A robot's elbow carries two drives at right angles. Datum: the elbow reducer's case face, with a Ø130 spigot 33 mm deep and 16 M6 screws on 146 mm. Its motor (Ø95 spigot, four M8 on 115 mm) sits on the same axis, 65 mm behind that face. The forearm's axis crosses 175 mm above the elbow axis, 62 mm behind the datum. Its reducer, Ø90 and 27.5 mm deep with twelve M4 on 102 mm, seats 165 mm ahead of the elbow axis. A 60 mm square motor lies parallel, 52.5 mm higher, on a plate 104 mm ahead, and drives that reducer by a belt. The datum face also carries the elbow's stop block, on two M8 screws and two 8 mm dowels, all 93 mm from the elbow axis. A conduit bracket with four M5 screws seats 3 mm in front of the datum, 76 mm ahead of the elbow axis and 172 mm above it. An 8 mm gauge pin, 95 mm from that axis, finds the elbow's zero. Peak torques are 1,020 and 137 N m. The elbow drive runs in grease, the belt must stay dry, and the shoulder carries the weight. 300 a year.

Every kilogram here loads the shoulder, so the housing is A356, sand-cast round three cores. One core forms the grease room of the elbow drive, another the belt's room; the metal between them keeps grease off the belt. Solid, that neck would be 59 mm thick beside walls of 15 to 18 mm, and nearly twice that where the haunch under the belt's room joins it: dead weight on the shoulder, and a lump in which A356 shrinks porous. So two pockets hollow it from the elbow motor's side, one through the haunch and one to the rear of it. Both go 35 mm deep from the neck's own face, and leave a 24 mm floor and walls of at least 15 mm. The rib between them is 23 to 25 mm thick, because the haunch's rear wall and its fillet stand on it. Together they save 0.28 kg. The pocket through the haunch is too deep and narrow for the mould's own sand, so the third core forms it; the other draws with the pattern. One of the stop's M8 holes lies opposite the haunch's pocket and, with its drill point, ends 4 mm short of it.

The elbow reducer and its motor share an axis, so both seats are cut in line. Between grease room and motor face the metal is 26 mm thick, which lets the motor's M8 threads end blind and not leak.

Sixteen M6 carry 1,020 / 0.073 / 16 = 870 N each, well within their friction grip; their threads are 14 mm deep because aluminium is soft.

The forearm reducer sits in a Ø126 barrel. Round its Ø90 bore that leaves an 18 mm wall, with room for the M4 threads. A rib below ties the barrel to the elbow seat. The belt's room opens to the rear, so motor and plate go in and out there, and a milled land round it takes a cover.

CAD program (CadQuery, mm):

```python
"""Elbow housing. J3 is the elbow axis, J4 the forearm's.

The origin lies on J3, where J4 crosses above it; x runs ahead and z up. The datum, the reducer's case face, lies at y = -62 and looks toward -y.
"""

import math
import cadquery as cq

ELBOW_OFFSET = 175  # J3 to J4
STOCK = 3  # machining stock on castings
DRAFT = 1.5
LEAD = 0.5  # lead-in chamfer
EDGE = 0.4  # the break on cut edges that a hand meets
SEAT_PLAY = 0.02  # on the diameter: the elbow reducer's seat is gauged to the middle of H7
PITCH = {3: 0.5, 4: 0.7, 5: 0.8, 6: 1, 8: 1.25, 10: 1.5, 12: 1.75, 16: 2}
TAP_DRILL = {(3, 0.5): 2.5, (4, 0.7): 3.3, (5, 0.8): 4.2, (6, 1): 5, (8, 1.25): 6.8, (10, 1.5): 8.5, (10, 1): 9, (12, 1.75): 10.2}
ZERO_PIN = 8


def right(y, x=0, z=0):
    return cq.Plane((x, y, z), (1, 0, 0), (0, -1, 0))


def left(y, x=0, z=0):
    return cq.Plane((x, y, z), (1, 0, 0), (0, 1, 0))


def front(x, y=0, z=0):
    return cq.Plane((x, y, z), (0, 1, 0), (1, 0, 0))


def back(x, y=0, z=0):
    return cq.Plane((x, y, z), (0, -1, 0), (-1, 0, 0))


def polar(radius, angle):
    return radius * math.cos(math.radians(angle)), radius * math.sin(math.radians(angle))


def ring(circle, count, start=0):
    return [polar(circle / 2, start + 360 * k / count) for k in range(count)]


def corners(x, y):
    return [(x, y), (-x, y), (-x, -y), (x, -y)]


def turned(outside):
    """A round piece about z, from the outside of its section."""
    section = [*outside, (0, outside[-1][1]), (0, outside[0][1])]
    return cq.Workplane("XZ").polyline(section).close().revolve(360, (0, 0, 0), (0, 1, 0))


def hole_cutter(d, depth, core, deeper):
    """A hole and, so much deeper, the core drilled for it."""
    outline = [(d / 2, -depth), (d / 2, 0)]
    if deeper:
        outline[:0] = [(core / 2, -depth - deeper), (core / 2, -depth)]
    return turned(outline)


def tapped(face, spots, m, depth, through=False, pitch=None):
    """A blind thread is drilled three pitches deeper."""
    pitch = pitch or PITCH[m]
    return face, spots, hole_cutter(m, depth, TAP_DRILL[m, pitch], 0 if through else 3 * pitch)


def reamed(face, spots, d, depth, through=False):
    """H7 holes for dowels and gauge pins; a blind one is drilled one millimetre deeper."""
    return face, spots, hole_cutter(d, depth, d - 0.2, 0 if through else 1)


def drill(part, *patterns):
    """Drills and taps hole patterns in a piece."""
    for face, spots, cutter in patterns:
        hole = cutter.val()
        part = part.cut(cq.Workplane(face).pushPoints(spots).eachpoint(lambda place: hole.moved(place), True))
    return part


def bore_cutter(steps):
    (mouth, _), start, outline = steps[0], -LEAD, []
    for d, depth in steps:
        outline += [(d / 2, start), (d / 2, -depth)]
        start = -depth
    return turned([*outline[::-1], (mouth / 2 + LEAD, 0)])


def bore(part, *seats):
    """Bores stepped seats, each with a lead-in, in a piece."""
    for face, steps in seats:
        part = part.cut(cq.Workplane(obj=bore_cutter(steps).val().moved(cq.Location(face))))
    return part


def spot_face(part, face, d, stock=STOCK):
    """Takes the stock off a round face of a casting."""
    return part.cut(cq.Workplane(face).circle(d / 2).extrude(stock))


def loop(points):
    return cq.Workplane("XY").polyline(points).close().val()


def rounded(points, radius):
    outline = loop(points)
    return outline.fillet2D(radius, outline.Vertices())


def lug_outline(first, second):
    """Two circles, each (x, y, radius), and what lies between their tangents."""
    (x1, y1, r1), (x2, y2, r2) = first, second
    way = math.degrees(math.atan2(y2 - y1, x2 - x1))
    spread = math.degrees(math.acos((r1 - r2) / math.hypot(x2 - x1, y2 - y1)))

    def on(x, y, r, turn):
        dx, dy = polar(r, way + turn)
        return x + dx, y + dy

    a, b, c = (on(x1, y1, r1, turn) for turn in (spread, 180, -spread))
    d, e, f = (on(x2, y2, r2, turn) for turn in (-spread, 0, spread))
    return cq.Workplane("XY").moveTo(*a).threePointArc(b, c).lineTo(*d).threePointArc(e, f).close().val()


ELBOW_MOTOR = dict(spigot=95, circle=115)

J3_SEAT, J3_MOTOR_Y, J3_ROOM_Y = -62, 3, -23
J3_REDUCER = dict(flange_d=160, circle=146, spigot_d=130, spigot=33)  # size 42N


def case_screws(unit):
    return ring(unit["circle"], 16, 11.25)


def case_dowel(unit):
    return [(unit["circle"] / 2, 0)]


def motor_screws(motor, turn=0):
    return ring(motor["circle"], 4, 45 + turn)


J3_ZERO, J3_ZERO_LUG = polar(95, -112), 52  # the gauge pin's hole, which meets one in the upper arm when the forearm stands square to that arm, and the length of its lug
J4_CENTRES = 52.5
ELBOW_RADIUS, ELBOW_SIDE, NECK_FRONT = 87, 60, 105
NECK_POCKETS = [(65, 44), (86, 18), (86, 131), (65, 131)], [(6, 82), (45, 66), (45, 119)]  # through the haunch, and to the rear of it: x and z at y = ELBOW_SIDE, from where draft narrows them
POCKET_DEPTH, POCKET_CORNER = 35, 8  # the depth is from the neck's face, y = 0
BLOCK_BACK, BLOCK_FRONT, BLOCK_BOTTOM, BLOCK_TOP = 48, 112, 132, 268
BLOCK_CORNER = 17
BARREL_RADIUS, J4_SEAT = 63, 165
ELBOW_SEAT, ELBOW_CORE = 140, 88  # the J3 motor's seat and the hole in it
LAND = (66, 49.5, 130, 198, 272)  # of the rear cover: half its width, the same beside the web, and its heights
J4_PLATE_X, J4_MOTOR_Z = 104, ELBOW_OFFSET + J4_CENTRES
MOTOR_POCKET = (90, 150, 261)  # width, bottom, top
J4_PLATE_SCREWS = corners(37.5, 16)
COVER_SCREWS = [(30, 142), (-30, 142), (52, 232), (-52, 232)]
BRACKET_Y = -65
BRACKET_SEAT = (76, 172)
ELBOW_BRACKET_SCREWS = [(BRACKET_SEAT[0] + x, BRACKET_SEAT[1] + z) for x, z in corners(12, 14)]
SECTOR = (82, 104)
SECTOR_TO = 56.5
SECTOR_SCREWS = [polar(93, 36), polar(93, 51)]
SECTOR_DOWELS = [polar(93, 27), polar(93, 43.5)]
J4_BODY = 90
J4_DEPTH = 27.5
J4_CASE_SCREWS = ring(102, 12, 15)
ELBOW_BORES = dict(  # each a face and its steps: (diameter, depth from the face)
    reducer=(right(J3_SEAT), [(J3_REDUCER["spigot_d"] + SEAT_PLAY, J3_REDUCER["spigot"] + 1)]),
    motor=(left(J3_MOTOR_Y), [(ELBOW_MOTOR["spigot"], 5)]),
    j4=(front(J4_SEAT, 0, ELBOW_OFFSET), [(J4_BODY, J4_DEPTH + 1.5)]))
ELBOW_HOLES = dict(
    case=tapped(right(J3_SEAT), case_screws(J3_REDUCER), 6, 14),
    dowel=reamed(right(J3_SEAT), case_dowel(J3_REDUCER), 6, 12),
    stop=tapped(right(J3_SEAT), SECTOR_SCREWS, 8, 17),
    stop_dowels=reamed(right(J3_SEAT), SECTOR_DOWELS, 8, 14),
    zero=reamed(right(-J3_ZERO_LUG), [J3_ZERO], ZERO_PIN, J3_ZERO_LUG, through=True),
    bracket=tapped(right(BRACKET_Y), ELBOW_BRACKET_SCREWS, 5, 11),
    motor=tapped(left(J3_MOTOR_Y), motor_screws(ELBOW_MOTOR), 8, 16),  # blind: the grease room lies behind
    drain=tapped(left(J3_MOTOR_Y), [(0, 58)], 10, J3_MOTOR_Y - J3_ROOM_Y, through=True, pitch=1),
    j4=tapped(front(J4_SEAT, 0, ELBOW_OFFSET), J4_CASE_SCREWS, 4, 12),
    cover=tapped(back(BLOCK_BACK), COVER_SCREWS, 4, 10),
    plate=tapped(back(J4_PLATE_X, 0, J4_MOTOR_Z), J4_PLATE_SCREWS, 4, 9))


def picked(part, where):
    """The edges of a piece that where picks by their middles."""
    return part.edges().filter(lambda edge: where(edge.positionAt(0.5)))


def inside_corners(part, where):
    """The sharp hollow edges of a casting, to blend; where picks them by their middles."""
    solid, faces = part.solids().val(), part.faces().vals()

    def hollow(edge):
        middle = edge.positionAt(0.5)
        beside = [face for face in faces if any(edge.isSame(other) for other in face.Edges())]
        if len(beside) != 2:
            return False
        a, b = (face.normalAt(middle).normalized() for face in beside)
        return a.dot(b) < 0.95 and solid.isInside(middle + (a - b).normalized() * 0.1)

    return picked(part, where).filter(hollow)


def near(a, b):
    return abs(a - b) < 0.1


def land(part, face):
    """The largest flat of a piece that lies on a face."""
    flats = part.faces(cq.selectors.ParallelDirSelector(face.zDir)).vals()
    return max((flat for flat in flats if near(face.toLocalCoords(flat.Center()).z, 0)), key=lambda flat: flat.Area())


def rims(part, *faces):
    """The outer edges of the machined lands on these faces."""
    return [edge for face in faces for edge in land(part, face).outerWire().Edges()]


def burr(short):
    """What a chamfer takes off the rim of the rear cover's land, which it can't follow all round; it ends so far short of the rim's ends."""
    slope = math.radians(DRAFT)
    low = BLOCK_BOTTOM + ELBOW_SIDE * math.tan(slope) + short
    y = ELBOW_SIDE - BLOCK_CORNER  # the middle of the rounded corner
    z = BLOCK_TOP - y * math.tan(slope) - BLOCK_CORNER / math.cos(slope)
    (y1, z1), (y2, z2) = ((y + dy, z + dz) for dy, dz in (polar(BLOCK_CORNER, (90 - DRAFT) / 2), polar(BLOCK_CORNER, 90 - DRAFT)))
    path = (
        cq.Workplane(front(BLOCK_BACK))
        .moveTo(ELBOW_SIDE, low)
        .lineTo(ELBOW_SIDE, z)
        .threePointArc((y1, z1), (y2, z2))
        .lineTo(0, BLOCK_TOP)
        .lineTo(-y2, z2)
        .threePointArc((-y1, z1), (-ELBOW_SIDE, z))
        .lineTo(-ELBOW_SIDE, LAND[3] + short)
        .wire()
        .val()
    )
    return (
        cq.Workplane("XY", origin=(BLOCK_BACK, ELBOW_SIDE, low))
        .polyline([(-EDGE, -2 * EDGE), (-EDGE, EDGE), (2 * EDGE, EDGE)])
        .close()
        .sweep(path)
    )


def drawn(face, outline, length, taper=DRAFT):
    """An outline, drawn out from a face with draft; its corners stay sharp."""
    far_end = outline.offset2D(-length * math.tan(math.radians(taper)), "intersection")[0]
    solid = cq.Solid.makeLoft([outline, far_end.translate(cq.Vector(0, 0, length))])
    return cq.Workplane(obj=solid.moved(cq.Location(face)))


def both_ways(outline, half, taper=DRAFT):
    """A side outline, drawn out to both sides of y = 0 with draft."""
    side = drawn(right(0), outline, half, taper)
    return side.union(side.mirror("XZ"))


def block_outline(rear, ahead, bottom, roof):
    return loop([(rear, bottom), (ahead, bottom), (ahead, roof), (rear, roof)])


def elbow_body():
    nape, throat = polar(ELBOW_RADIUS, 112), polar(ELBOW_RADIUS, -18)
    sweep_up = cq.Edge.makeTangentArc(cq.Vector(*nape), cq.Vector(*polar(1, 22)), cq.Vector(BLOCK_BACK - 6, 140))
    neck_outline = (
        cq.Workplane("XY")
        .moveTo(*nape)
        .threePointArc((-ELBOW_RADIUS, 0), throat)
        .lineTo(NECK_FRONT, 28)
        .lineTo(NECK_FRONT, 140)
        .lineTo(BLOCK_BACK - 6, 140)
        .threePointArc(sweep_up.positionAt(0.5), nape)
        .close()
        .val()
    )
    neck = drawn(right(0), neck_outline, ELBOW_SIDE - 1).faces("<Y").edges().fillet(5)
    web = (  # the web that sweeps up the back
        cq.Workplane(right(1 - ELBOW_SIDE))
        .moveTo(-12, 92)
        .threePointArc((28, 142), (BLOCK_BACK, 196))
        .lineTo(70, 196)
        .lineTo(70, 92)
        .close()
        .extrude(-8.5)
    )
    neck = neck.union(web)

    block = both_ways(block_outline(BLOCK_BACK - STOCK - 1, BLOCK_FRONT, BLOCK_BOTTOM, BLOCK_TOP), ELBOW_SIDE)
    block = picked(block, lambda m: abs(m.y) > 50 and m.z > BLOCK_TOP - 5).fillet(BLOCK_CORNER)
    block = picked(block, lambda m: m.x > BLOCK_FRONT - 3 and abs(m.y) > 1 and m.z > BLOCK_BOTTOM + 5).fillet(4)

    # over the J4 motor's pulley
    hump = both_ways(block_outline(BLOCK_FRONT - 20, 141, ELBOW_OFFSET, BLOCK_TOP - 2), 44)
    hump = picked(hump, lambda m: abs(m.y) > 30 and m.z > BLOCK_TOP - 7).fillet(22)
    hump = picked(hump, lambda m: m.x > 138 and abs(m.y) > 1 and m.z > ELBOW_OFFSET + 5).fillet(4)

    gusset = (
        cq.Workplane("XY")
        .moveTo(NECK_FRONT - 1, 10)
        .threePointArc((124, 52), (158, 80))
        .lineTo(150, 125)
        .lineTo(90, 125)
        .lineTo(90, 10)
        .close()
    )
    rib = both_ways(gusset.val().fillet2D(5, gusset.vertices(">X").vals()), 14, 3)
    rib = picked(rib, lambda m: abs(m.y) > 13 and m.x > NECK_FRONT and m.z < 120).fillet(3)

    body = neck.union(block).union(hump).union(rib)
    lug = lug_outline((*J3_ZERO, 11), (0.75 * J3_ZERO[0], 0.75 * J3_ZERO[1], 24))
    body = body.union(drawn(right(0), lug, J3_ZERO_LUG))  # guides the gauge pin
    body = body.union(cq.Workplane(front(BLOCK_FRONT - 12, 0, ELBOW_OFFSET)).circle(BARREL_RADIUS).extrude(J4_SEAT + STOCK - BLOCK_FRONT + 12))
    haunch = (  # haunch under the block
        cq.Workplane(left(0))
        .polyline([(BLOCK_BACK, -72), (BLOCK_BACK, -140), (NECK_FRONT - 2, -140), (NECK_FRONT - 2, -72)])
        .close()
        .workplane(offset=ELBOW_SIDE - 3)
        .polyline([(BLOCK_BACK + 2, -134), (BLOCK_BACK + 2, -140), (NECK_FRONT - 4, -140), (NECK_FRONT - 4, -134)])
        .close()
        .loft()
    )
    body = body.union(haunch)
    # seat of the J3 motor
    motor_seat = cq.Solid.makeCone(ELBOW_SEAT / 2, ELBOW_SEAT / 2 - 1, J3_MOTOR_Y + STOCK)
    body = body.union(cq.Workplane(obj=motor_seat.moved(cq.Location(left(0)))))
    # seats of the J3 reducer and its stop block
    seat_radius = J3_REDUCER["flange_d"] / 2 + 2
    reducer_seat = (
        cq.Workplane("XY")
        .moveTo(*polar(seat_radius, SECTOR_TO))
        .threePointArc(polar(seat_radius, 200), polar(seat_radius, 21))
        .lineTo(*polar(SECTOR[1] - 5, 21))
        .lineTo(*polar(SECTOR[1] + 2, 43))
        .lineTo(*polar(SECTOR[1] + 2, SECTOR_TO))
        .close()
        .val()
    )
    body = body.union(drawn(right(3 - ELBOW_SIDE), reducer_seat, 3 - ELBOW_SIDE - J3_SEAT + STOCK, 3))
    # seat of the conduit bracket
    body = body.union(drawn(right(3 - ELBOW_SIDE, *BRACKET_SEAT), rounded(corners(22, 23), 5), 3 - ELBOW_SIDE - BRACKET_Y + STOCK, 3))

    body = inside_corners(body, lambda m: near(m.y, 0) and near(math.hypot(m.x, m.z), ELBOW_SEAT / 2)).fillet(2)
    body = inside_corners(body, lambda m: near(m.y, 1 - ELBOW_SIDE) and m.z < 100).fillet(2)
    body = inside_corners(body, lambda m: m.x > BLOCK_FRONT and m.z > 200).fillet(3)
    return inside_corners(body, lambda m: near(m.y, 0) and 30 < m.z < 130).fillet(4)


def motor_pocket(grow=0):
    width, bottom, roof = MOTOR_POCKET
    return (
        cq.Sketch()
        .push([(0, (bottom + roof) / 2)])
        .rect(width + 2 * grow, roof - bottom + 2 * grow)
        .reset()
        .vertices()
        .fillet(11 + grow)
    )


def cover_land():
    """The face that the rear cover lies on; it keeps clear of the web."""
    wide, web, low, shoulder, high = LAND
    return (
        cq.Sketch()
        .polygon([(-wide, low), (web, low), (web, shoulder), (wide, shoulder), (wide, high), (-wide, high), (-wide, low)])
        .vertices("<Y")
        .fillet(10)
    )


def elbow_rooms():
    room = cq.Workplane(back(J4_PLATE_X - 2)).placeSketch(motor_pocket()).extrude(J4_PLATE_X - 2 - BLOCK_BACK + STOCK + 1)
    belt = (  # the belt's room
        cq.Workplane(front(J4_PLATE_X - 2, 0, ELBOW_OFFSET + J4_CENTRES / 2 + 1))
        .slot2D(J4_CENTRES + 2 + 58, 58, 90)
        .extrude(30)
    )
    barrel = cq.Workplane(front(J4_PLATE_X + 28, 0, ELBOW_OFFSET)).circle(J4_BODY / 2 - STOCK).extrude(J4_SEAT + STOCK - J4_PLATE_X - 28)
    reducer = cq.Workplane(right(J3_ROOM_Y)).circle((J3_REDUCER["spigot_d"] - STOCK) / 2).extrude(J3_ROOM_Y - J3_SEAT + STOCK)
    core = cq.Workplane(left(J3_ROOM_Y)).circle(ELBOW_CORE / 2).extrude(J3_MOTOR_Y + STOCK - J3_ROOM_Y)
    return room.union(belt).union(barrel).union(reducer).union(core)


def neck_pockets():
    """They hollow the neck from the J3 motor's side, so that it doesn't shrink porous."""
    pockets = cq.Workplane("XY")
    for spots in NECK_POCKETS:
        pocket = drawn(right(ELBOW_SIDE), rounded(spots, POCKET_CORNER), ELBOW_SIDE + POCKET_DEPTH)
        pockets = pockets.add(pocket.faces("<Y").edges().fillet(3))
    return pockets


elbow = elbow_body().cut(elbow_rooms()).cut(neck_pockets())
elbow = spot_face(elbow, right(J3_SEAT), 220)
elbow = spot_face(elbow, right(BRACKET_Y, *BRACKET_SEAT), 66)
elbow = spot_face(elbow, left(J3_MOTOR_Y), ELBOW_SEAT + 1)
elbow = spot_face(elbow, front(J4_SEAT, 0, ELBOW_OFFSET), 2 * BARREL_RADIUS + 2)
elbow = elbow.cut(cq.Workplane(back(BLOCK_BACK)).placeSketch(cover_land()).extrude(20))
elbow = elbow.cut(cq.Workplane(back(J4_PLATE_X)).placeSketch(motor_pocket(-0.5)).extrude(2))
elbow = elbow.newObject(rims(elbow, right(J3_SEAT), right(BRACKET_Y), left(J3_MOTOR_Y), front(J4_SEAT))).chamfer(EDGE)
elbow = elbow.cut(burr(5))
elbow = bore(elbow, *ELBOW_BORES.values())
elbow = drill(elbow, *ELBOW_HOLES.values())

result = elbow
```
